In a pallet shuttle's lift, a crank roller moves round half a circle and must raise a beam straight up. The part under the beam turns one motion into the other.

- Datum: the underside of the beam, 58 mm wide and flat over the middle 34 mm, and the crank shaft's line.
- The beam has 11 mm holes 35 mm either side of that line, along the beam.
- The roller is 52 mm across and 25 wide. With the beam down, its centre is 66 mm below the datum.
- It swings 20 mm to the side during the stroke.
- The crank's disc ends 12.5 mm from the roller's middle plane.
- Room: 116 mm below the datum, 79 mm either side of the shaft's line.
- Load 3.8 kN, rolling, for many lifts an hour.
- 600 a year.

The roller has to carry the load upward while it wanders sideways, so the part is a block with a level slot. The slot is 52.2 mm high, 0.2 more than the roller, which then rolls on one track at a time. Its centres are 46 mm apart: the roller may swing 20 either way, with 3 to spare.

Contact sets the material. A 52 mm roller with 3.8 kN on a 22 mm track makes about 500 MPa, so the yoke is C45, milled, with its upper track induction hardened.

The block is 22 thick, which keeps it 1.5 mm off the crank's disc, and 122 × 104. Above the slot 40 mm remain: that puts the track on the lowered roller and leaves depth for two M10 threads of 18 mm. Below and beside the slot about 12 mm are enough, as they only close the frame. The slot's edges are chamfered on one side.

CAD program (FreeCAD, mm):

```python
"""Yoke, drawn with y up and x along the beam; the origin is on the beam's underside, at the shaft's line.

SHAFT_Z and BEAM_BOTTOM are heights from a level 46 above that underside, with the beam down.
"""

import math
import FreeCAD as App
import Part
from FreeCAD import Vector

SHAFT_Z = -92
THROW = 20
STROKE = 2 * THROW
ROLLER_D = 52
BEAM_BOTTOM = -46
YOKE_T, YOKE_L, YOKE_H, YOKE_SCREW_Y = 22, 122, 104, 35
SLOT_H, SLOT_RUN = ROLLER_D + 0.2, STROKE + 6
SLOT_DROP = BEAM_BOTTOM - (SHAFT_Z - THROW + ROLLER_D / 2) + SLOT_H / 2  # the slot's middle below the yoke's top
PITCH = {3: 0.5, 4: 0.7, 5: 0.8, 6: 1, 7: 0.75, 8: 1.25, 10: 1.5, 12: 1.75, 14: 2}
SIDES = (1, -1)


def tapped(thread, deep):
    """What a tap and its drill take out, down from z = 0."""
    core, end = (thread - PITCH[thread]) / 2, -deep - 4 * PITCH[thread]
    down = Vector(0, 0, -1)
    threaded = Part.makeCylinder(thread / 2, deep, Vector(0, 0, 0), down)
    drilled = Part.makeCylinder(core, -end - deep, Vector(0, 0, -deep), down)
    tip = Part.makeCone(core, 0, core * math.tan(math.radians(31)), Vector(0, 0, end), down)
    return threaded.multiFuse([drilled, tip]).removeSplitter()


def slot(run, height, thick):
    """A slot along x with its middle at the origin; run is between the centres of its ends."""
    x, r, z = run / 2, height / 2, -thick / 2
    a, b = Vector(-x, -r, z), Vector(x, -r, z)
    c, d = Vector(x, r, z), Vector(-x, r, z)
    wire = Part.Wire([
        Part.LineSegment(a, b).toShape(),
        Part.Arc(b, Vector(x + r, 0, z), c).toShape(),
        Part.LineSegment(c, d).toShape(),
        Part.Arc(d, Vector(-x - r, 0, z), a).toShape(),
    ])
    return Part.Face(wire).extrude(Vector(0, 0, thick))


YOKE_TAP = 18

hole = tapped(10, YOKE_TAP)
yoke = Part.makeBox(YOKE_L, YOKE_H, YOKE_T, Vector(-YOKE_L / 2, -YOKE_H, -YOKE_T / 2))
yoke = yoke.cut(slot(SLOT_RUN, SLOT_H, YOKE_T).translated(Vector(0, -SLOT_DROP, 0)))

rim = [
    e for e in yoke.Edges
    if e.CenterOfMass.z > YOKE_T / 2 - 0.1
    and abs(e.CenterOfMass.y + SLOT_DROP) < SLOT_H / 2 + 0.1
    and abs(e.CenterOfMass.x) < YOKE_L / 2 - 1
]
yoke = yoke.makeChamfer(0.5, rim)

for s in SIDES:
    place = App.Placement(Vector(s * YOKE_SCREW_Y, 0, 0), App.Rotation(Vector(1, 0, 0), -90))
    yoke = yoke.cut(hole.transformed(place.toMatrix()))

result = yoke
Part.show(result)
```
